- Job: close the back of an exoskeleton's torso frame over its electronics, and carry the emergency stop and main switch within the therapist's reach.
- Datum: frame's middle, at the pelvis beam's top and the flanges' rear edges; x back, y across, z up, mm.
- Flanges: outer faces y=±92, 3 thick, up to z=380; 4.5 mm screw holes at x=−8, z=48 and 290. A separate hood starts at z=380.3.
- Beam: below z=0.
- Grips: 14 mm rods leaving straight back at y=±68, z=215 and 350, on bars 15 high that lie between the flanges from x=−13 to −1.
- Contents: boards and a contactor, reaching x=5, none above z=300. They need air; there is no fan.
- Switches: two, 16 mm necks, 26 deep behind the panel. One M8 cable gland.
- Knocks and hands, indoors; 100 a year.

A moulding tool can't be repaid by 100 covers, so this one is printed in PA12 powder, which also gives bosses, slots and lip without extra work.

It is a tray 184 mm wide and 379.5 mm tall that stands 22 mm behind the flanges. The back wall is 2.5 mm, and 14 mm radii soften its upright corners. The top stays open, because the hood closes it.

A 2 mm lip reaches 5 mm in between the flanges with 0.1 mm of play each side. It locates the cover and hides the joint. Notches 17 mm high let the lip pass the grip bars, and 15 mm holes pass the grips. Four bosses behind the lip take tapping screws from the sides, so no screw shows from behind.

Eight vent slots lie low and four higher up, each 3 mm wide, so warm air can rise through the box. The stop sits on the centre line near the top, with the main switch 36 mm beside it.

The part in build123d (millimetres):

```python
"""Rear cover. The brief's datum lies at (168, 0, 110) here; the axes point the same way."""

import math
from build123d import *

FRAME_T = 3
FRAME_Y = 92
FLANGE_X = 168
FLANGE_TOP = 490
BEAM_Z = (34, 110)
WALL = 2.5
HANDLE_D = 14
HANDLE_Y = 68
HANDLE_Z = (325, 460)
BAR_H = 15
COVER_X, REAR_SCREWS = 190, [(160, z) for z in (158, 400)]
STOP_BUTTON, MAIN_SWITCH, LEAD_GLAND = (0, 432), (36, 432), (42, 300)
GLAND_THREAD = 8
CUT = Mode.SUBTRACT


def sin(a):
    return math.sin(math.radians(a))


def cos(a):
    return math.cos(math.radians(a))


def polar(r, a):
    return r * cos(a), r * sin(a)


def path(points, radii, closed=False):
    """Straights through the points, with a radius at each corner."""
    points, corners = [Vector(p) for p in points], []
    for k, (p, r) in enumerate(zip(points, radii)):
        if not r:
            corners.append((p, None, p))
            continue
        a, b = (points[k - 1] - p).normalized(), (points[(k + 1) % len(points)] - p).normalized()
        half = math.acos(a.dot(b)) / 2
        corners.append((p + a * (r / math.tan(half)), p + (a + b).normalized() * (r / math.sin(half) - r), p + b * (r / math.tan(half))))
    return joined(corners, closed)


def joined(corners, closed):
    edges = []
    for k, (start, middle, end) in enumerate(corners):
        if middle is not None:
            edges.append(Edge.make_three_point_arc(start, middle, end))
        elif (end - start).length > 1e-6:
            edges.append(Edge.make_line(start, end))
        following = corners[(k + 1) % len(corners)][0]
        if (closed or k + 1 < len(corners)) and (following - end).length > 1e-6:
            edges.append(Edge.make_line(end, following))
    return Wire(edges)


def outline(corners):
    """A sketch from corners (x, y) or (x, y, radius)."""
    return Face(path([c[:2] for c in corners], [c[2] if len(c) > 2 else 0 for c in corners], True))


def hull(circles):
    """A sketch from tangents round circles (x, y, r), anticlockwise; a negative radius is a hollow."""
    normals = []
    for (x, y, r), (u, v, s) in zip(circles, circles[1:] + circles[:1]):
        normals.append(math.degrees(math.atan2(v - y, u - x) - math.acos((r - s) / math.hypot(u - x, v - y))))
    corners = []
    for k, (x, y, r) in enumerate(circles):
        a, b = normals[k - 1], normals[k]
        middle = a + (b - a) % 360 / 2 if r > 0 else a - (a - b) % 360 / 2
        start, crown, end = (Vector(x, y) + Vector(polar(r, t)) for t in (a, middle, b))
        corners.append((start, crown if r else None, end))
    return Face(joined(corners, True))


def oblong(x0, x1, y0, y1, r=0):
    return outline([(x0, y0, r), (x1, y0, r), (x1, y1, r), (x0, y1, r)])


def centred(w, h, r=0, x=0, y=0):
    return oblong(x - w / 2, x + w / 2, y - h / 2, y + h / 2, r)


def disc(d, x=0, y=0):
    return Face(Wire.make_circle(d / 2, Plane((x, y, 0))))


def slot(a, b, width):
    return hull([(*a, width / 2), (*b, width / 2)])


def along_x(sketch, x0, x1, mode=Mode.ADD):
    """Extrudes a sketch drawn in (y, z)."""
    extrude(Plane.YZ.offset(x0) * sketch, x1 - x0, dir=(1, 0, 0), mode=mode)


def along_y(sketch, y0, y1, mode=Mode.ADD):
    """Extrudes a sketch drawn in (x, z)."""
    extrude(Plane.XZ.offset(-y0) * sketch, y1 - y0, dir=(0, 1, 0), mode=mode)


def along_z(sketch, z0, z1, mode=Mode.ADD):
    """Extrudes a sketch drawn in (x, y)."""
    extrude(Plane.XY.offset(z0) * sketch, z1 - z0, dir=(0, 0, 1), mode=mode)


y, z0, z1, lip = FRAME_Y, BEAM_Z[1] + 0.5, FLANGE_TOP, FRAME_Y - FRAME_T - 0.1
with BuildPart() as part:
    along_z(outline([(FLANGE_X + 0.2, -y), (COVER_X, -y, 14), (COVER_X, y, 14), (FLANGE_X + 0.2, y)]), z0, z1)
    along_z(oblong(FLANGE_X - 5, FLANGE_X + 4, -lip, lip), z0 + 10, z1)
    along_z(outline([(FLANGE_X - 6, 2 - lip), (COVER_X - WALL, 2 - lip, 11), (COVER_X - WALL, lip - 2, 11), (FLANGE_X - 6, lip - 2)]), z0 + WALL, z1, CUT)
    for s in (-1, 1):
        for x, z in REAR_SCREWS:
            along_y(slot((x, z), (x + 8, z), 10), s * (lip - 13), s * lip)
            along_y(disc(3.3, x, z), s * (lip - 11), s * lip, CUT)
        for z in HANDLE_Z:
            along_x(disc(HANDLE_D + 1, s * HANDLE_Y, z), FLANGE_X + 8, COVER_X, CUT)
            along_x(centred(10, BAR_H + 2, 0, s * lip, z), FLANGE_X - 6, FLANGE_X + 0.2, CUT)
    for k in range(8):
        along_x(slot((-45, 140 + 10 * k), (45, 140 + 10 * k), 3), FLANGE_X, COVER_X, CUT)   # vents
    for k in range(4):
        along_x(slot((-45, 345 + 10 * k), (45, 345 + 10 * k), 3), FLANGE_X, COVER_X, CUT)
    for p in (STOP_BUTTON, MAIN_SWITCH):
        along_x(disc(16.2, *p), FLANGE_X, COVER_X, CUT)
    along_x(disc(GLAND_THREAD + 0.2, *LEAD_GLAND), FLANGE_X, COVER_X, CUT)

result = part.part
```
